This cap closes the front of a stepper motor, holds its front bearing and bolts it to a machine; 30,000 are needed a year. Measured from the stator's end face, the bearing (Ø35 × 11) ends at 13 mm and the mounting face lies at 17 mm, with an 86 mm square flange, a Ø73 × 1.6 pilot and Ø6.5 holes on a 69.6 mm square for M6 bolts, whose Ø10 heads sit behind the flange. It must centre on the stator's Ø50 bore within 0.02 mm and let a Ø14 shaft through. The rotor nearly fills that bore and begins 2.5 mm inside the stator's end face; the cap must not touch it. Four M4 screws at (−38.3, 24.5) and its quarter turns pull 1.6 kN each; their heads, 3.7 mm high with washers, must stay below the mounting face. Coil ends and their insulation fill the space from Ø53 to 77.2 mm across an octagon's flats, up to 8 mm deep. The bearing brings 282 N radially and about 150 N forward.

At 30,000 a year a die-cast A380 cap pays for its die, and only fits, faces and holes are machined. The outside has 1° of draft and the cored room 2.5°.

Stack face, spigot and bearing seat are turned in one set-up, so they share an axis. The Ø49.97 spigot has 0.015 mm of play a side in the bore. The Ø35.02 seat lets the outer ring slide in, and a Ø28 relief, 0.5 mm deep, keeps the floor off the inner ring. The shaft hole is Ø18, 2 mm clear all round.

The flange is 10 mm thick. Behind it the corners step in by 14 mm, which leaves about 0.7 mm round an M6 head. Pockets 4.5 mm deep sink the tie screws' heads 0.8 mm below the face. They break out through the flange's edge. An octagonal room, 13 mm deep, clears the coil ends, and blind cored holes thin the four lobes that have no screw.

CAD program (CadQuery, mm):

```python
"""Front cap."""

from math import cos, radians, sin, tan
import cadquery as cq

SIDE = 85.8
FLANGE_SIDE = 86
CAP_LENGTH = 17
RECESS = 14
RECESS_R = 6.5
CORNER_R = 3.5
BOLT_SQUARE, BOLT_HOLE, BOLT_CHAMFER = 69.6, 6.5, 0.4
PILOT_D, PILOT_HEIGHT = 73, 1.6
FLANGE_T = 10
DISH_D, DISH_FLOOR_D, DISH_DEPTH = 53.5, 50.5, 1.4
SHAFT_HOLE = 18
EDGE_BREAK = 0.3
TIE_AT = (-38.3, 24.5)
TIE_HOLE = 4.5
POCKET_WIDTH, POCKET_DEPTH, POCKET_LIP_R = 8.4, 4.5, 1.5
OUTER_DRAFT, CORE_DRAFT, PIN_DRAFT = 1, 2.5, 2
FACE_STOCK, BORE_STOCK = 0.8, 0.4
CAST_R = 0.8
HOLLOW, HOLLOW_R = 39.7, 6  # octagonal room for the coil ends, to its flats
FRONT_FLOOR, FRONT_FLOOR_R = 13, 4
REAR_FLOOR_R = 1.5
SPIGOT_D, SPIGOT_HEIGHT, SPIGOT_ROOT = 49.97, 1.5, 0.5  # centres the cap in the stator bore
SEAT_D = 35.02  # H7 for a 6202 outer ring, which slides
RELIEF_D, RELIEF_DEPTH = 28, 0.5  # behind the front seat, it clears the inner ring
LEAD_IN = 0.5  # chamfers and small radii
POLES = 8
POLE_ANGLE = 360 / POLES
FRONT_SEAT = (FRONT_FLOOR, RELIEF_D, RELIEF_DEPTH)  # the seat's depth, and the step behind it


def turned(x, y, angle):
    """The point (x, y) turned about the motor's axis."""
    a = radians(angle)
    return x * cos(a) - y * sin(a), x * sin(a) + y * cos(a)


BOLTS = [turned(BOLT_SQUARE / 2, BOLT_SQUARE / 2, 90 * k) for k in range(4)]
FRONT_TIES = [turned(*TIE_AT, 90 * k) for k in range(4)]
REAR_TIES = [(-x, y) for x, y in FRONT_TIES]


def octagon(apothem, radius):
    """An octagon with a flat behind each pole."""
    corners = [turned(apothem, apothem * tan(radians(POLE_ANGLE / 2)), POLE_ANGLE * k) for k in range(POLES)]
    return cq.Sketch().polygon([*corners, corners[0]]).vertices().fillet(radius).reset()


def body_outline(side):
    """The square with recessed corners that stack and caps share."""
    half, step = side / 2, side / 2 - RECESS
    quarter = [(half, step), (step, step), (step, half)]
    corners = [turned(x, y, 90 * k) for k in range(4) for x, y in quarter]
    return (
        cq.Sketch()
        .polygon([*corners, corners[0]])
        .vertices("not (>X or <X or >Y or <Y)")
        .fillet(RECESS_R)
        .reset()
        .vertices(">X or <X or >Y or <Y")
        .fillet(CORNER_R)
        .reset()
    )


def lean(length, angle):
    return length * tan(radians(angle))


def spun(points):
    """The solid that an outline of (radius, z) sweeps about the axis."""
    return cq.Workplane("XZ").polyline(points).close().revolve(360, (0, 0, 0), (0, 1, 0))


def cap_hollow(floor, floor_r):
    """The cored room round the bearing boss."""
    top = -SPIGOT_HEIGHT - BORE_STOCK
    boss = SPIGOT_D / 2 + BORE_STOCK
    return (
        cq.Workplane(origin=(0, 0, top))
        .placeSketch(octagon(HOLLOW + lean(-top, CORE_DRAFT), HOLLOW_R))
        .extrude(floor - top, taper=CORE_DRAFT)
        .faces(">Z")
        .edges()
        .fillet(floor_r)
        .cut(spun([(0, top), (boss, top), (boss + lean(floor - top, CORE_DRAFT), floor), (0, floor)]))
        .faces(">Z")
        .edges(cq.selectors.RadiusNthSelector(-1))
        .fillet(REAR_FLOOR_R)
    )


def cap_boss(floor):
    """The bearing boss as cast, and the core of its seat and shaft hole."""
    top = -SPIGOT_HEIGHT - BORE_STOCK
    boss, seat, hole = SPIGOT_D / 2 + BORE_STOCK, SEAT_D / 2 - BORE_STOCK / 2, SHAFT_HOLE / 2 - BORE_STOCK
    deep, out = floor - BORE_STOCK, CAP_LENGTH + PILOT_HEIGHT
    solid = spun([(0, top), (boss, top), (boss + lean(-top, CORE_DRAFT), 0), (0, 0)])
    core = spun([
        (0, top), (seat, top), (seat - lean(deep - top, CORE_DRAFT), deep),
        (hole, deep), (hole - lean(out - deep, CORE_DRAFT), out), (0, out)])
    return solid, core.edges(cq.selectors.RadiusNthSelector(-2)).fillet(CAST_R)


def cap_turning(floor, step_d, step):
    """What the lathe takes from the inside: stack face, spigot, bearing seat, the step behind it and the shaft hole."""
    spigot, seat, hole = SPIGOT_D / 2, SEAT_D / 2, SHAFT_HOLE / 2
    clear, far, out = -SPIGOT_HEIGHT - 2, SIDE, CAP_LENGTH + PILOT_HEIGHT + 1
    return spun([
        (0, clear), (far, clear), (far, 0), (spigot + 3, 0), (spigot + 3, SPIGOT_ROOT), (spigot, SPIGOT_ROOT),
        (spigot, LEAD_IN - SPIGOT_HEIGHT), (spigot - LEAD_IN, -SPIGOT_HEIGHT),
        (seat + LEAD_IN, -SPIGOT_HEIGHT), (seat, LEAD_IN - SPIGOT_HEIGHT), (seat, floor),
        (step_d / 2, floor), (step_d / 2, floor + step), (hole, floor + step), (hole, out), (0, out)])


def screw_pockets():
    """Four pockets that break through the flange's edge, with rounded lips."""
    x, y = TIE_AT
    height = POCKET_DEPTH + FACE_STOCK
    spread = lean(height, CORE_DRAFT)  # the outline is drawn at the open end
    half = POCKET_WIDTH / 2 - lean(POCKET_DEPTH / 2, CORE_DRAFT) + spread
    lip_x, lip_r = -FLANGE_SIDE / 2 + POCKET_LIP_R - x, POCKET_LIP_R + 0.5 - spread
    (mid_x, mid_y), (end_x, end_y) = [
        (lip_x - lip_r * sin(radians(a)), half + lip_r * (1 - cos(radians(a)))) for a in (30, 60)]
    out_x = end_x - POCKET_WIDTH / 2 * cos(radians(60))
    out_y = end_y + POCKET_WIDTH / 2 * sin(radians(60))
    pocket = (
        cq.Workplane(origin=(x, y, CAP_LENGTH + FACE_STOCK))
        .moveTo(0, -half)
        .threePointArc((half, 0), (0, half))
        .lineTo(lip_x, half)
        .threePointArc((mid_x, mid_y), (end_x, end_y))
        .lineTo(out_x, out_y)
        .lineTo(out_x, -out_y)
        .lineTo(end_x, -end_y)
        .threePointArc((mid_x, -mid_y), (lip_x, -half))
        .close()
        .extrude(-height, taper=CORE_DRAFT)
        .faces("<Z")
        .edges("not <X")
        .fillet(LEAD_IN)
    )
    pockets = pocket
    for angle in (90, 180, 270):
        pockets = pockets.union(pocket.rotate((0, 0, 0), (0, 0, 1), angle))
    return pockets


def core_pins(spots, d, start, end):
    """Tapered pins that core holes a little under the size d, to which the bolt and tie screw holes are drilled later."""
    root = d / 2 - BORE_STOCK / 2
    pin = spun([(0, start), (root, start), (root - lean(abs(end - start), PIN_DRAFT), end), (0, end)]).val()
    return cq.Workplane().pushPoints(spots).eachpoint(lambda loc: pin.moved(loc))


def front_casting():
    """The front cap as it leaves the die, parted at the mounting face."""
    boss, core = cap_boss(FRONT_FLOOR)
    pilot, top = PILOT_D / 2 + BORE_STOCK, CAP_LENGTH + PILOT_HEIGHT
    face = cq.Workplane(origin=(0, 0, CAP_LENGTH))
    flange = cq.Sketch().rect(FLANGE_SIDE, FLANGE_SIDE).vertices().fillet(CORNER_R).reset()
    return (
        face.placeSketch(flange)
        .extrude(-FLANGE_T, taper=OUTER_DRAFT)
        .faces("<Z")
        .edges()
        .fillet(CAST_R)
        .union(face.placeSketch(flange).extrude(FACE_STOCK, taper=OUTER_DRAFT))
        .union(face.placeSketch(body_outline(FLANGE_SIDE)).extrude(-CAP_LENGTH - BORE_STOCK, taper=OUTER_DRAFT))
        .union(spun([(0, CAP_LENGTH), (pilot + lean(PILOT_HEIGHT, CORE_DRAFT), CAP_LENGTH), (pilot, top), (0, top)]))
        .cut(spun([(0, top - DISH_DEPTH), (DISH_FLOOR_D / 2, top - DISH_DEPTH), (DISH_D / 2, top), (0, top)]))
        .edges("%CIRCLE")
        .filter(lambda e: DISH_FLOOR_D - 0.1 < 2 * e.radius() < DISH_D + 0.1)
        .fillet(DISH_DEPTH)
        .cut(screw_pockets())
        .cut(cap_hollow(FRONT_FLOOR, FRONT_FLOOR_R))
        .cut(core_pins(BOLTS, BOLT_HOLE, CAP_LENGTH - FLANGE_T, CAP_LENGTH + FACE_STOCK))
        .cut(core_pins(FRONT_TIES, TIE_HOLE, -BORE_STOCK, CAP_LENGTH - POCKET_DEPTH))
        .cut(core_pins(REAR_TIES, TIE_HOLE, -BORE_STOCK, FRONT_FLOOR))  # blind, to thin the spare lobes
        .union(boss)
        .cut(core)
    )


pilot, top = PILOT_D / 2, CAP_LENGTH + PILOT_HEIGHT
cap = (
    front_casting()
    .cut(cap_turning(*FRONT_SEAT))
    .cut(spun([(pilot, CAP_LENGTH), (SIDE, CAP_LENGTH), (SIDE, top), (pilot - EDGE_BREAK, top), (pilot, top - EDGE_BREAK)]))
    .copyWorkplane(cq.Workplane(origin=(0, 0, CAP_LENGTH)))
    .pushPoints(BOLTS)
    .cskHole(BOLT_HOLE, BOLT_HOLE + 2 * BOLT_CHAMFER, 90)
    .pushPoints(FRONT_TIES)
    .hole(TIE_HOLE)
)

result = cap
```
